A thin ball bearing is pressed on the oval cam of a reducer and could creep off toward the motor. This part stops it.

Measure from the cam's motor-side face, which is flush with the bearing. The cam there is 36.24 by 34.92 mm across, and has four M2.5 threads on a 29 mm circle, first at 45°. A 21 mm hub passes out through the middle. The bearing's inner ring is about 1.3 mm thick; its cage starts at 40.5 mm across and its outer ring at 46.5 mm, and both must run free. The motor adapter's floor is 7 mm away.

Allow for 200 N along the axis, at up to 6,500 rpm, in grease. Quantity: 3,000 a year.

Only the bearing's inner ring may be touched, so the outside is a plain 38 mm circle. It overlaps the ring by about 0.9 mm on the cam's long axis and covers it fully on the short one, while the cage starts 1.25 mm further out. A round part also needs no lining up with the oval.

The bore is 22 mm, 0.5 mm a side round the hub.

Four countersunk M2.5 screws share 200 N, 50 N each. Sunk heads leave nothing standing out to churn the grease at 6,500 rpm. The countersinks are 1.35 mm deep, so a 2 mm plate keeps 0.65 mm under them.

C45 sheet is strong enough without hardening. The blank is laser cut, drilled and countersunk in a jig, then tumbled, so that no burr holds it off the bearing's face.

The part in build123d (millimetres):

```python
"""Retainer. Holds the flexible bearing's inner ring against the cam's shoulder"""

from math import cos, radians, sin
from build123d import *

SHOULDER_D = 38
RETAINER_BORE, RETAINER_T = 22, 2
RETAINER_CIRCLE = 29
RETAINER_SCREWS = 4
RETAINER_HOLE_D, RETAINER_HEAD_D = 2.9, 5.6


def polar(r, angle):
    return r * cos(radians(angle)), r * sin(radians(angle))


def angles(count, first=0):
    return [first + 360 * k / count for k in range(count)]


def spots(circle, count, first=0):
    """The centres of a hole circle."""
    return [polar(circle / 2, a) for a in angles(count, first)]


RETAINER_SPOTS = spots(RETAINER_CIRCLE, RETAINER_SCREWS, 180 / RETAINER_SCREWS)

with BuildPart() as retainer:
    with BuildSketch():
        Circle(SHOULDER_D / 2)
        Circle(RETAINER_BORE / 2, mode=Mode.SUBTRACT)
    extrude(amount=RETAINER_T)
    with Locations((0, 0, RETAINER_T)), Locations(*RETAINER_SPOTS):
        CounterSinkHole(RETAINER_HOLE_D / 2, RETAINER_HEAD_D / 2, RETAINER_T, 90)

result = retainer.part
```
